A strain wave gear's grease must stay out of the motor behind it, and the ball bearing between them must be held in its seat against 224 N toward the gear: 164 N of axial thrust from the gear and 60 N from the spring that preloads the shaft's bearings. Design the piece that does both: taking the bearing's gear-side face as zero and counting toward the gear, it lies in a housing recess 54 mm across and 2.5 mm deep, over the bearing's 37 mm outer ring, whose seat is 7 mm deep like the bearing, with three M3 threads in the recess floor on a 45 mm circle, which run through to the motor. A 25 mm shaft turns through it at 2,525 rpm with a snap ring 27.8 mm across from 0 to 1.2 mm; the lip seal is 25 × 32 × 4, the gear leaves free room 60 mm wide as far as 20 mm, and 1,500 pieces are needed a year.

A turned disc of 6061 with a short nose is to do both jobs. The disc is 53.94 mm across, which slides into the recess, and 2.5 mm thick at the bearing, as deep as the recess. Its face presses on the bearing's outer ring, and three countersunk M3 screws hold it. It's bedded in sealant, so that grease can't creep round the rim, and thread locker on the screws closes their threads.

A 7 mm bearing may be up to 0.12 mm narrow; a disc with one flat face would then land on the recess floor and leave the ring that much play. The face is therefore turned back by 0.2 mm outside a diameter of 36.5 mm, so that it presses on the ring alone. Over the floor that leaves a gap of 0.08 to 0.2 mm, which sealant fills.

A seal 4 mm wide doesn't fit in 2.5 mm, least of all behind the snap ring. The nose therefore stands 4.2 mm out into the gear's free room. The seal's back lies 1.7 mm from the bearing, 0.5 mm clear of the snap ring, and its front rests on a lip 1 mm thick and 30 mm in bore.

The nose is 35 mm outside, a 1.5 mm wall round the 32 mm seat. That leaves 1.6 mm between it and the screw heads.

The part in CadQuery (millimetres):

```python
"""Large seal carrier. The bearing's gear-side face lies at z = 43.5, and the gear lies below it, toward z = 0."""

import cadquery as cq

SLIP = 0.06  # off a spigot that slides into its H7 bore
CLEAR = {2: 2.4, 2.5: 2.9, 3: 3.4, 4: 4.5, 6: 6.6, 8: 9}
FLUSH = 2.24  # head of an ISO 10642 screw, in diameters
gear_seat = 41
shaft_seal = (32, 4)
bearing = (25, 37, 7)
carrier_size = (54, 2.5)
carrier_screw = (3, 8)
carrier_screw_r = 22.5
front_bearing = gear_seat + carrier_size[1]
SNAP_RING = (0.7, 1.75, 1.2)  # its groove's depth on the diameter, its width and its thickness
CARRIER_ANGLES = (30, 150, 270)

# The seal's back, clear of the snap ring.
shaft_seal_z = front_bearing - SNAP_RING[2] - 0.5

# Its flange, bedded in sealant, clamps the front bearing's outer ring; its nose holds the shaft seal.
rim, seal, floor = (carrier_size[0] - SLIP) / 2, shaft_seal[0] / 2, shaft_seal_z - shaft_seal[1]
nose = seal + carrier_size[1] - 1
land, back = bearing[1] / 2 - 0.25, front_bearing - 0.2  # the face stands back outside the ring, so that it clamps a narrow bearing too
carrier_profile = [
    (seal - 1, floor - 1), (nose, floor - 1), (nose, gear_seat), (rim, gear_seat),
    (rim, back - 0.4), (rim - 0.4, back), (land, back), (land, front_bearing),
    (seal + 0.3, front_bearing), (seal, front_bearing - 0.6), (seal, floor), (seal - 1, floor),
]

carrier = cq.Workplane("XZ").polyline(carrier_profile).close().revolve(360, (0, 0), (0, 1))

# countersunk from the gear's side
gear_side = cq.Workplane(cq.Plane(origin=(0, 0, gear_seat), xDir=(-1, 0, 0), normal=(0, 0, -1)))
carrier = (
    carrier.copyWorkplane(gear_side)
    .polarArray(carrier_screw_r, CARRIER_ANGLES[0], 360, len(CARRIER_ANGLES))
    .cskHole(CLEAR[carrier_screw[0]], FLUSH * carrier_screw[0], 90)
)

result = carrier
```
